Please design the tray that holds one microplate in a swing-out centrifuge rotor. Two per rotor, 600 a year. Zero is the pivot axis, at mid-length.

The plate's base is 127.76 x 85.48 mm and must lie flat, 22 mm below zero. It is 14.35 mm high and is lifted out by gloved fingers at its long sides. The tray hangs on two 9.96 mm pins, one at each end, between faces 137.3 mm apart, with 0.5 mm end play.

Four 3 mm stainless ribs, welded on from below with their tops 24 mm below zero, carry the floor's bending. Two run lengthwise, 52 mm apart, and two across, 64 mm apart. Their ends come up inside as horns that locate the plate, with faces 128.4 and 86.2 mm apart. The ribs are 136.8 and 94.6 mm long.

Each pin pulls 965 N at full speed. The rotor's centre bar is 57 mm inboard of zero. Ethanol and water spills must drain.

Six hundred a year don't pay for a press tool, so this is 2 mm 304 sheet, laser-cut and folded four times. It welds to the ribs and stands the spills.

The inside bend radius is 2 mm, and a plate must not ride on it. So the floor is flat over 128.8 x 86.6 mm, and the walls stand back from the plate. Over the folds the tray is 136.8 x 94.6 mm, flush with the rib ends. Slots 3.2 mm wide go right through the folds for the ribs, and the welds fill them.

Two ears rise to the pins. A 10 mm hole in 2 mm sheet bears 48 MPa on average. Each ear peaks above its hole and leaves 7.7 mm of metal there, about 31 MPa in shear. The holes are reamed in line after welding.

The long sides have lips 18 mm high, each with a 10 mm radius notch for a finger. The corners stay open, which relieves the folds and drains the floor.

The model, in CadQuery:

```python
"""Carrier. The origin lies on the pivot axis."""

from math import radians, tan
import cadquery as cq

NEST_L, NEST_W, FLAT_MARGIN = 128.4, 86.2, 0.2
FLAT_L, FLAT_W = NEST_L + 2 * FLAT_MARGIN, NEST_W + 2 * FLAT_MARGIN
SHEET, BEND_R = 2, 2
FOLD_R = BEND_R + SHEET
CARRIER_L, CARRIER_W = FLAT_L + 2 * FOLD_R, FLAT_W + 2 * FOLD_R
DROP = 24  # pivot axis to the underside of the floor
EAR_W, EAR_APEX, EAR_SLOPE, EAR_HOLE, CORNER_R = 80, 14, 28, 10, 10
LIP_L, LIP_H, NOTCH_R, NOTCH_BLEND = 100, 18, 10, 5
RELIEF_R = (FLAT_W - EAR_W) / 2
RIB_T = 3
RIB_PLAY = 0.1
LONG_PITCH = 52
CROSS_PITCH = 64
SHOULDER_H = 0.5

fold_z = FOLD_R - DROP
floor_plane = cq.Workplane("XY", origin=(0, 0, -DROP))


def make_floor():
    """A cross: the open corners are the reliefs of the folds."""
    reliefs = (
        floor_plane.rarray(FLAT_L, FLAT_W, 2, 2)
        .slot2D(FLAT_L - LIP_L, 2 * RELIEF_R)
        .extrude(SHEET)
    )
    return floor_plane.rect(FLAT_L, FLAT_W).extrude(SHEET).cut(reliefs)


def make_fold(plane, origin, width):
    """A quarter turn from the edge of the floor upward."""
    return (
        cq.Workplane(plane, origin=origin)
        .moveTo(0, -BEND_R - SHEET / 2)
        .rect(width, SHEET)
        .revolve(90, (0, 0, 0), (-1, 0, 0))
    )


def make_ear():
    """From the end of its fold upward."""
    apex = DROP - FOLD_R + EAR_APEX
    shoulder = apex - EAR_W / 2 * tan(radians(EAR_SLOPE))
    peaks = [(EAR_W / 2, shoulder), (0, apex), (-EAR_W / 2, shoulder)]
    return (
        cq.Workplane("YZ", origin=(CARRIER_L / 2, 0, fold_z))
        .polyline([(-EAR_W / 2, 0), (EAR_W / 2, 0), *peaks])
        .close()
        .extrude(-SHEET)
        .edges("|X and (not <Z)")
        .fillet(CORNER_R)
    )


def make_lip():
    """From the end of its fold upward, with the finger notch."""
    top = LIP_H - FOLD_R
    return (
        cq.Workplane("XZ", origin=(0, -CARRIER_W / 2, fold_z))
        .moveTo(-LIP_L / 2, 0)
        .lineTo(LIP_L / 2, 0)
        .lineTo(LIP_L / 2, top)
        .lineTo(NOTCH_R, top)
        .threePointArc((0, top - NOTCH_R), (-NOTCH_R, top))
        .lineTo(-LIP_L / 2, top)
        .close()
        .extrude(-SHEET)
        .edges("|Y and >Z")
        .filter(lambda e: abs(e.Center().x) < LIP_L / 4)
        .fillet(NOTCH_BLEND)
        .edges("|Y and >Z and (<X or >X)")
        .fillet(CORNER_R)
    )


carrier = make_floor()
for side in (
    make_fold("YZ", (FLAT_L / 2, 0, fold_z), EAR_W).union(make_ear()),
    make_fold("XZ", (0, -FLAT_W / 2, fold_z), LIP_L).union(make_lip()),
):
    carrier = carrier.union(side).union(side.rotate((0, 0, 0), (0, 0, 1), 180))

# Slots right through the folds, for the ends of the ribs; the welds fill them and are dressed flush
slot_h = FOLD_R + SHOULDER_H + RIB_PLAY
carrier = carrier.cut(
    floor_plane.rarray(CARRIER_L, LONG_PITCH, 2, 2)
    .rect(CARRIER_L - NEST_L + 2 * RIB_PLAY, RIB_T + 2 * RIB_PLAY)
    .extrude(slot_h)
).cut(
    floor_plane.rarray(CROSS_PITCH, CARRIER_W, 2, 2)
    .rect(RIB_T + 2 * RIB_PLAY, CARRIER_W - NEST_W + 2 * RIB_PLAY)
    .extrude(slot_h)
)
carrier = carrier.cut(cq.Workplane("YZ").circle(EAR_HOLE / 2).extrude(CARRIER_L, both=True))

result = carrier
```
